A robot's floor track is built from welded modules, and each module needs a closing piece at both ends that joins it to the next module or carries the track's end plate. Heights count from the frame's underside and widths from the track's middle. Two 120 mm box beams end against the piece, centred 412 mm to each side and reaching from 20 to 140 high; a floor pan 640 wide must rest on it at 100, rails pass overhead at 154, and side covers stand just outside 472. The end plate has 13.5 mm holes at ±425, at heights 55 and 110. A passing carriage puts up to 24 kN of vertical shear on a joint, and the rails must run on without a step. We need 2,400 a year.

The piece has to close two beams, carry a pan and align two modules, so a flat S235 plate welded across both beam ends does it all. It is laser-cut from 15 mm. The outline is 944 wide and 120 high at the beams, and between them its top edge drops to height 100, where the pan lies.

Four 17.5 mm holes at height 60 take M16 bolts. Without a washer, a nut bears on about 157 mm² of the plate, and S235 takes some 490 MPa there, so the bolts are tightened to about 75 kN each. At a friction of 0.15, they hold 45 kN by friction, against 24 kN of shear. Clearance holes can't align rails, so two 16 mm holes at ±200 are reamed for dowels. Holes and threads are made in a jig on the welded module, because welding would pull finished ones out of place.

Four M12 threads, 15 mm long, take the end plate. Every bulkhead has them, so one piece serves at joints and ends alike.

The model, in OpenSCAD:

```openscad
// Bulkhead. Closes a module's end; its x is the width from the track's middle, and its y the height from the frame's underside.

$fn = 96;

CLEAR_M16 = 17.5;
TRACK_WIDTH = 950;
TREAD = 3;
SLEEPER_HEIGHT = 20;
BEAM = 120;
BULKHEAD = 15;
BEAM_Y = TRACK_WIDTH / 2 - TREAD - BEAM / 2;
BEAM_TOP = SLEEPER_HEIGHT + BEAM;
PAN_Z = 100;
JOINT_BOLTS = [for (y = [-300, -100, 100, 300]) [y, 60]];
END_SCREWS = [for (y = [-425, 425], z = [55, 110]) [y, z]];
JOINT_DOWELS = [[-200, 60], [200, 60]];
JOINT_DOWEL = 16;  // reamed from the milled rail seats, so that these run on from module to module
END_SCREW = 12;
PAN_RADIUS = 8;
eps = 0.01;

// Holes through a wall.
module drill(at, d, depth) {
    for (p = at)
        translate([p[0], p[1], -eps])
            cylinder(d = d, h = depth + 2 * eps);
}

module bulkhead_blank() {
    edge = BEAM_Y + BEAM / 2;
    inner = BEAM_Y - BEAM / 2;
    offset(r = -PAN_RADIUS) offset(delta = PAN_RADIUS)
        polygon([
            [-edge, SLEEPER_HEIGHT], [edge, SLEEPER_HEIGHT],
            [edge, BEAM_TOP], [inner, BEAM_TOP],
            [inner, PAN_Z], [-inner, PAN_Z],
            [-inner, BEAM_TOP], [-edge, BEAM_TOP]
        ]);
}

module bulkhead() {
    difference() {
        linear_extrude(height = BULKHEAD) bulkhead_blank();
        // joint holes
        drill(JOINT_BOLTS, CLEAR_M16, BULKHEAD);
        // dowel holes
        drill(JOINT_DOWELS, JOINT_DOWEL, BULKHEAD);
        // end plate threads
        drill(END_SCREWS, END_SCREW, BULKHEAD);
    }
}

bulkhead();
```
